- Sets a pipette's volume by thumb: it turns a lead screw and the counter's units ring together. One turn is 10 µL; 0.2 µL steps are wanted.
- Datum: upper face of the handle's 3 mm bulkhead, whose hole is 12.6 mm.
- Upper bearing: bush of 16 mm bore, its lower end 28.1 mm above the datum.
- Handle sides: open from 2.4 to 24.7 mm above the datum, their surface 6.9 mm from the axis.
- Lead screw: hexagon head 8 mm across flats, 12 mm long, sliding 15 mm. Its lowest point is 2.8 mm below the datum. A 7 mm shank runs on downward.
- Lock ring slides 2.5 mm round the wheel to block it. A 13 × 1 mm O-ring, 5.3 mm above the datum, rubs in its 14.8 mm bore.
- Counter rings below the bulkhead: 9.55 mm bore at the narrowest, stacked from 4.7 mm below the datum, floor at 22.6 mm below it. The units ring has two keys 1.85 mm wide, 17.6 to 18.8 mm below the datum.
- Torque about 25 N mm; 121 °C autoclave.
- Quantity: 10,000 a year.

Thumb grip, screw drive and counter drive must turn as one, so they are one moulding. PVDF slides well on the housings and bears the autoclave.

The drum is 17.5 mm across and stands 1.85 mm out of the handle on each side. It has 50 ribs, one for each 0.2 µL, and the lock ring meshes with the same ribs, so it can lock at any tick.

Inside is a long hexagonal socket, 8.15 mm across flats at its floor, in which the screw's head slides while it turns. The floor is also the screw's lower end stop. The socket widens upward so that its core can leave. That costs lost motion, most of all at the highest setting, where the head's lower end is 15 mm above the floor. With 0.52° of draft the socket would be 8.42 mm across flats there, and the wheel would turn 11.5° before it took the screw along: 0.32 µL, more than one 0.2 µL step. So the draft is only 0.1°. The socket is 8.20 mm across flats there, and the lost motion is 3.8° at the lowest setting and 5.2° at the highest, or 0.15 µL, less than a step. For so little draft the core is polished lengthwise, and a sleeve pushes the wheel off it by the upper rim; PVDF is slippery enough for that.

The lost motion that is left shows when the wheel changes direction. So for a full step each volume is reached from above: on the way up, the user turns two ribs past it and then back. The instructions for use must say so.

A groove above the bulkhead holds the O-ring. Below, a 12.4 mm journal runs in the bulkhead, and a 9.4 mm sleeve carries the counter rings. Two 2 mm slits in the sleeve take the units ring's keys.

CAD program (build123d, mm):

```python
"""Thumbwheel.

Stations run down the axis; the brief's datum, the bulkhead's upper face, is station 35.7.
The wheel is drawn upside down: z = 0 is its upper end, at station 4.5, and z runs downward, so the datum is at z = 31.2.
"""

import math
from build123d import *

DRAFT = 0.7
PLAY = 0.2
BULKHEAD = 35.7
WHEEL_D, WHEEL_RIBS, RIB_DEPTH, WHEEL_TOP, DRUM_TOP, DRUM_END = 17.5, 50, 0.55, 4.5, 7.6, 24.9
HUB_D, JOURNAL_D, SLEEVE_D, SLIT_W, END_FLOAT = 14.2, 12.4, 9.4, 2, 0.3
FRICTION_RING = (13, 1)
FRICTION_AT = 30.4
FRICTION_GROOVE = 1.3
BUSH_BORE = 16
RING_PITCH = 5.6
RING_TOP = 40.4
UNITS_TOP, COUNTER_FLOOR = RING_TOP + 2 * RING_PITCH, 58.3
SLEEVE_END = COUNTER_FLOOR - 2 * END_FLOAT
SCREW_D = 7
SCREW_AF = 8
SOCKET_FLOOR = 38.5
CUT = Mode.SUBTRACT


def spin(outline, mode=Mode.ADD, zero=0):
    """Revolves a closed outline of (station, diameter) corners about z."""
    return revolve(Face(Wire.make_polygon([(d / 2, 0, s - zero) for s, d in outline])), Axis.Z, mode=mode)


def solid(*corners):
    """Closes a run of corners on the axis."""
    return [(corners[0][0], 0), *corners, (corners[-1][0], 0)]


def level(z):
    return Plane.XY.offset(z)


def slab(plane, u, v, depth, taper=DRAFT, r=0, mode=Mode.ADD):
    """Extrudes the rectangle of ranges u and v from a plane, with draft."""
    face = Pos(sum(u) / 2, sum(v) / 2) * Face.make_rect(abs(u[1] - u[0]), abs(v[1] - v[0]))
    face = plane * (face.fillet_2d(r, face.vertices()) if r else face)
    return extrude(face if depth > 0 else -face, abs(depth), taper=taper, mode=mode)


def both(size):
    return -size / 2, size / 2


def polar(r, degrees):
    return r * math.cos(math.radians(degrees)), r * math.sin(math.radians(degrees))


def ribbed(d, depth=RIB_DEPTH, crest=0.15):
    """The outline of the thumbwheel's ribs, one to each tick of the counter."""
    step = 360 / WHEEL_RIBS
    return Face(Wire.make_polygon([polar(d / 2 - depth * low, (k + part) * step) for k in range(WHEEL_RIBS) for part, low in ((-crest, 0), (crest, 0), (0.42, 1), (0.58, 1))]))


end, hub, bore, gland = SLEEVE_END, BULKHEAD - END_FLOAT, SCREW_D + 0.3, [FRICTION_AT + x for x in both(FRICTION_GROOVE)]
with BuildPart() as wheel:
    spin(solid((WHEEL_TOP, BUSH_BORE - PLAY), (DRUM_END, BUSH_BORE - PLAY), (DRUM_END, HUB_D), (gland[0], HUB_D), (gland[0], FRICTION_RING[0]), (gland[1], FRICTION_RING[0]), (gland[1], HUB_D),
               (hub, HUB_D), (hub, JOURNAL_D), (RING_TOP, JOURNAL_D), (RING_TOP, SLEEVE_D), (end - 0.3, SLEEVE_D), (end, SLEEVE_D - 0.4)), zero=WHEEL_TOP)
    extrude(-(level(DRUM_END - WHEEL_TOP) * ribbed(WHEEL_D)), DRUM_END - DRUM_TOP, taper=0.55)
    spin(solid((WHEEL_TOP, 13.4), (16, 13), (17, bore), (SOCKET_FLOOR, bore), (end, bore + 0.36)), CUT, WHEEL_TOP)
    with BuildSketch(Plane((0, 0, SOCKET_FLOOR - WHEEL_TOP), z_dir=(0, 0, -1), x_dir=(1, 0, 0))):  # socket for the volume screw
        RegularPolygon((SCREW_AF + 0.15) / 2, 6, major_radius=False)
    extrude(amount=SOCKET_FLOOR - 15, taper=-0.1, mode=CUT)  # little draft, so that the screw's head turns less than one rib in it
    slab(level(UNITS_TOP + 1 - WHEEL_TOP), both(12), both(SLIT_W), 8, 0, mode=CUT)

result = wheel.part
```
